- Job: the bottom side member of a small snow plough robot's frame. It carries two wheel brackets and joins the cross members and posts.
- Datum: midway between the axles; minus is forward.
- Cross members, 25 mm square steel tube with 1.2 mm wall, meet its inner side, centred at −412.5, −225, +225 and +432.5 mm.
- Posts of the same tube stand on it at −412.5, 0 and +412.5 mm.
- Wheel brackets, 124 mm wide, stand on it at −245 and +245 mm.
- Plastic plugs for 25 mm square tube are pressed into both its ends after coating, to keep slush out.
- Its top is 115 mm above the ground and its outer face 300 mm from the robot's centre plane. Nothing may hang lower than 80 mm.
- Load at each bracket: 350 N upward and 77 N m of twist about the rail.
- Slush and grit.
- 600 a year.

The rail needs flat faces for the brackets, posts and cross members, and stiffness against twist. A closed square tube gives both. I take S235, 25 × 25 × 1.2 mm, the same section as its neighbours, so the faces line up for welding.

Between the posts at −412.5 and 0, a wheel load of 350 N gives at most 350 × 167.5 × 245 / 412.5 = 35 N m. With a section modulus of 805 mm³ that is 43 MPa. The twist gives 77,000 / (2 × 566 × 1.2) = 57 MPa of shear until the nearby cross member takes it. Both are well inside what S235 bears.

The length runs from −425 to +445 mm, flush with the outer faces of the end cross members: 870 mm, sawn square. Every steel part is welded to the outside, so the rail has no holes and the saw is the only machine it needs.

CAD program (CadQuery, mm):

```python
"""Lower rail."""

import cadquery as cq

TUBE, TUBE_WALL, TUBE_R = 25, 1.2, 3
FRAME_END, TAIL_Y = 425, 445
w = TUBE
h = TUBE
start = -FRAME_END
end = TAIL_Y
wall = TUBE_WALL
radius = TUBE_R

outer = (
    cq.Workplane("XY", origin=(0, 0, start))
    .rect(w, h)
    .extrude(end - start)
    .edges("|Z")
    .fillet(radius)
)
bore = (
    cq.Workplane("XY", origin=(0, 0, start))
    .rect(w - 2 * wall, h - 2 * wall)
    .extrude(end - start)
    .edges("|Z")
    .fillet(radius - wall)
)

result = outer.cut(bore)
```
